A rotary table's spindle is pulled down onto its seat through a thrust bearing. This part does the pulling, sets the play and closes the bearing room. Distances run from the bearing's lower face toward the housing's back.

- Bearing washer: 30 mm bore, 46.8 mm outside.
- Spindle thread: M30 × 1.5, ending 11.5 mm down, level with the housing's back.
- The housing's bore round it is 50 mm. Nothing may stand out of the back.
- The part turns with the spindle in that bore; grease must stay in and coolant out.
- Play is set by fine turning from the back, the only access. The setting must then be locked without shifting or marking the thread.
- Pull: about 400 N, from overhanging work.
- 600 a year.

With 11.5 mm of depth there is no room for a second lock nut, so one nut locks itself. A 1 mm slit, 3 mm from the back, is cut past the centre. A countersunk M3 screw draws it shut, which jams the thread without a point digging into it, and its head sits flush.

The nut is 49.6 mm across, 0.2 mm clear of the bore all round. A groove 2.65 mm wide with a 46.7 mm root takes an O-ring of 2 mm cord. The gap there is 1.65 mm, so the cord is squeezed by 17%.

Two 4 mm holes, 5 mm deep on a 39 mm circle, take a pin spanner and lie clear of the slit. At 400 N the thread is lightly loaded, so free-cutting steel is turned from bar and blackened.

CAD program (build123d, mm):

```python
"""Spindle nut."""

from math import cos, dist, radians, sin, tan
from build123d import *

EDGE = 0.5  # broken edges
SPINDLE_D = 30
NUT_D = 49.6
NUT_T = 11.5
NUT_CIRCLE = 39
NUT_HOLE_DEEP = 5
NUT_ROOM = 50
NUT_LEAF, NUT_SLIT, NUT_ROOT, NUT_SINK, NUT_TAP = 3, 1, -3, 6.72, 9  # a countersunk M3 screw draws the slit shut and locks the thread
SEAL_ROOT = 46.7
SEAL_W = 2.65
SEAL_Z = 3
CLEAR = {3: 3.4, 5: 5.5, 6: 6.6, 10: 10.5}


def polar(r, angle):
    return r * cos(radians(angle)), r * sin(radians(angle))


def chamfered(corners):
    """Corners (r, z) or (r, z, chamfer) as plain points."""
    points = []
    for n, (r, z, *size) in enumerate(corners):
        for other in (corners[n - 1], corners[(n + 1) % len(corners)]) if size else ():
            share = size[0] / dist((r, z), other[:2])
            points.append((r + (other[0] - r) * share, z + (other[1] - z) * share))
        if not size:
            points.append((r, z))
    return points


def turned(corners):
    with BuildPart() as body:
        with BuildSketch(Plane.XZ):
            Polygon(*chamfered(corners), align=None)
        revolve(axis=Axis.Z)
    return body.part


def ring(bore, outside, start, end, edge=EDGE):
    return [(bore / 2, start, EDGE), (outside / 2, start, edge), (outside / 2, end, edge), (bore / 2, end, EDGE)]


def tube(bore, outside, length):
    return turned([(bore / 2, 0), (outside / 2, 0), (outside / 2, length), (bore / 2, length)])


def drilled(d, depth, core=None, core_depth=None):
    """A blind hole down from z = 0; a tapped one goes on at its core size. It ends in the drill's point."""
    core, core_depth = core or d, core_depth or depth
    steps = [(d / 2, -depth), (core / 2, -depth)] if core != d else []
    return turned([(0, 0), (d / 2, 0), *steps, (core / 2, -core_depth), (0, -core_depth - core / 2 / tan(radians(70)))])


SPINDLE_NUT = ring(SPINDLE_D, NUT_D, 0, NUT_T)
NUT_HOLES = [polar(NUT_CIRCLE / 2, angle) for angle in (120, 240)]

with BuildPart() as nut:
    add(turned(SPINDLE_NUT))
    with Locations((0, 0, SEAL_Z - SEAL_W / 2)):
        add(tube(SEAL_ROOT, NUT_ROOM, SEAL_W), mode=Mode.SUBTRACT)
    with Locations(*[(x, y, NUT_T) for x, y in NUT_HOLES]):
        add(drilled(4, NUT_HOLE_DEEP), mode=Mode.SUBTRACT)  # for a pin spanner
    with Locations((NUT_CIRCLE / 2, 0, NUT_T)):
        add(drilled(3, NUT_TAP, 2.5, NUT_TAP + 1), mode=Mode.SUBTRACT)  # M3
        CounterSinkHole(CLEAR[3] / 2, NUT_SINK / 2, NUT_LEAF, 90)
    with Locations((NUT_ROOT, 0, NUT_T - NUT_LEAF)):
        Box(NUT_D, NUT_D, NUT_SLIT, align=(Align.MIN, Align.CENTER, Align.MAX), mode=Mode.SUBTRACT)

result = nut.part
```
